One flank of the pump's crankcase needs a cover that also carries the rating label, 108 × 28 mm with its corners cut off at 45°, 10 mm along each side, to be read by someone standing at the bench. No wiring lies behind it, but the casing of this mains appliance must be flame-retardant.

Measure outward and up from the shaft axis, and lengthwise from the crankcase's middle, positive toward the motor.
- Crankcase: a side recess between heights of ±50 mm, its floor 38 mm out beyond ±41 mm and deeper between, from −66 to 66 mm.
- Housing covers, fitted afterwards: lips with their inner face 40.2 mm out, reaching to ±47 mm in height, from −71 to 71 mm.
- End plate, from −66 to −70.8 mm: a side notch to be filled. Its edge is 32.5 mm out from ±50 to ±33 mm height and curves in to 25.5 mm at the axis.
- Motor flange: a round rim of radius 59.5 mm from 66 to 70 mm and, level with the axis, a pad to 79 mm with an M4 thread at 73.5 mm.

The shelf allows 80 mm outward. Only handling loads it. Make 3,000 a year.

The cover has to bridge from a recess 38 mm out to a flange edge 59.5 mm out. I make it a bulged shell, injection moulded in PC-ABS V0 for the flame requirement, with walls of about 2 mm.

The bulge has an outside radius of 61.5 mm, so its inside rests on the flange. Toward the front it slopes down to the crankcase's width. The long edges are flat, 2 mm thick, and end at ±49.5 mm. They lie in the recess, where the housing covers' lips overlap them by 2.5 mm. With both edges trapped, one M4 screw into the flange is enough.

At the front, a 2.8 mm lip fills the end plate's notch with a 0.5 mm gap and closes that end. The rear stops at 78.6 mm, just short of the flange's end.

A flat pad of 110 × 30 mm, its corners cut like the label's, takes the label with 1 mm to spare all round. It is tipped up by 27°, toward a standing reader. Its sloping sides let it leave the mould.

CAD program (FreeCAD, mm):

```python
"""Side cover."""

import math

import FreeCAD as App
import Part
from FreeCAD import Vector

WALL = 2
CLEAR = {4: 4.5, 5: 5.5, 6: 6.6}
CASE_X = 40
CASE_Z = 53
EAR = 3
PLATE_X, PLATE_WAIST, PLATE_ARC = 32.5, 25.5, 33
COVER_Y = 71
SIDE_R, SIDE_END, SIDE_SCREW_Y, CREASE_Y = 61.5, 78.6, 73.5, -40
NOSE = (-62, 51), (-51, 58)  # (y, x) on the crown
PAD_ANGLE = math.radians(27)
PAD_R = 62.3
PAD_Y = 19.5
LABEL_L = 108
LABEL_W = 28
LABEL_TIP = 10
PAD = App.Placement(
    Vector(PAD_R * math.cos(PAD_ANGLE), PAD_Y, PAD_R * math.sin(PAD_ANGLE)),
    App.Rotation(Vector(0, 1, 0),
                 Vector(-math.sin(PAD_ANGLE), 0, math.cos(PAD_ANGLE)),
                 Vector(math.cos(PAD_ANGLE), 0, math.sin(PAD_ANGLE))))


def waist(gap=0):
    """The notch in each side of the end plate, which a side cover's lip fills."""
    x, z = PLATE_X + gap, CASE_Z - EAR - gap
    points = [Vector(px, -COVER_Y, pz) for px, pz in (
        (x, -PLATE_ARC), (x, -z), (CASE_X, -z), (CASE_X, z), (x, z), (x, PLATE_ARC))]
    arc = Part.Arc(points[-1], Vector(PLATE_WAIST + gap, -COVER_Y, 0), points[0]).toShape()
    return Part.Face(Part.Wire(Part.makePolygon(points).Edges + [arc]))


def label_outline(margin=0, depth=0):
    """The label's outline, at a depth under the pad."""
    x, y = LABEL_L / 2 + margin, LABEL_W / 2 + margin
    tip = LABEL_TIP + margin / 2
    points = [(x, tip - y), (x, y - tip), (x - tip, y), (tip - x, y),
              (-x, y - tip), (-x, tip - y), (tip - x, -y), (x - tip, -y)]
    points = [PAD.multVec(Vector(px, py, -depth)) for px, py in points]
    return Part.makePolygon(points + points[:1])


def bulge(inset):
    """The swell of a side cover, or with an inset the room under it."""
    r, chord = SIDE_R - inset, CASE_X - 1 - inset
    half = math.sqrt(r * r - chord * chord)
    sections = []
    for y, crown in ((1.5 * inset - COVER_Y, CASE_X - 0.5),
                     *[(y, x - 1.2 * inset) for y, x in NOSE],
                     (CREASE_Y, r)):
        low, high = Vector(chord, y, -half), Vector(chord, y, half)
        sections.append(Part.Wire([Part.Arc(low, Vector(crown, y, 0), high).toShape(),
                                   Part.makeLine(high, low)]))
    nose = Part.makeLoft(sections, True, False, False, 8)
    barrel = Part.Face(sections[-1]).extrude(Vector(0, SIDE_END + 30 - CREASE_Y, 0))
    pad = Part.makeLoft([label_outline(1 + depth - inset / 2, inset + depth) for depth in (0, 5)],
                        True, True)
    return nose.fuse(barrel).fuse(pad)


# its long edges lie under the housing covers' lips
width = 2 * (CASE_Z - EAR - 0.5)
cover = Part.makeBox(WALL, 2 * COVER_Y, width, Vector(CASE_X - WALL, -COVER_Y, -width / 2))
cover = cover.fuse(bulge(0)).cut(bulge(WALL))
cover = cover.fuse(waist(0.5).extrude(Vector(0, 2.8, 0)))

# draft on the lip and on the motor end
outline = [Vector(x, y, -CASE_Z) for x, y in (
    (20, 0.3 - COVER_Y), (CASE_X - WALL, -COVER_Y), (80, -COVER_Y), (80, SIDE_END - 0.7),
    (CASE_X - WALL, SIDE_END), (CASE_X - WALL, 2.8 - COVER_Y), (20, 2.5 - COVER_Y))]
outline = Part.Face(Part.makePolygon(outline + outline[:1]))
cover = cover.common(outline.extrude(Vector(0, 0, 2 * CASE_Z)))

screw = Part.makeCylinder(CLEAR[4] / 2, 40, Vector(CASE_X, SIDE_SCREW_Y, 0), Vector(1, 0, 0))
result = cover.cut(screw).removeSplitter()
Part.show(result)
```
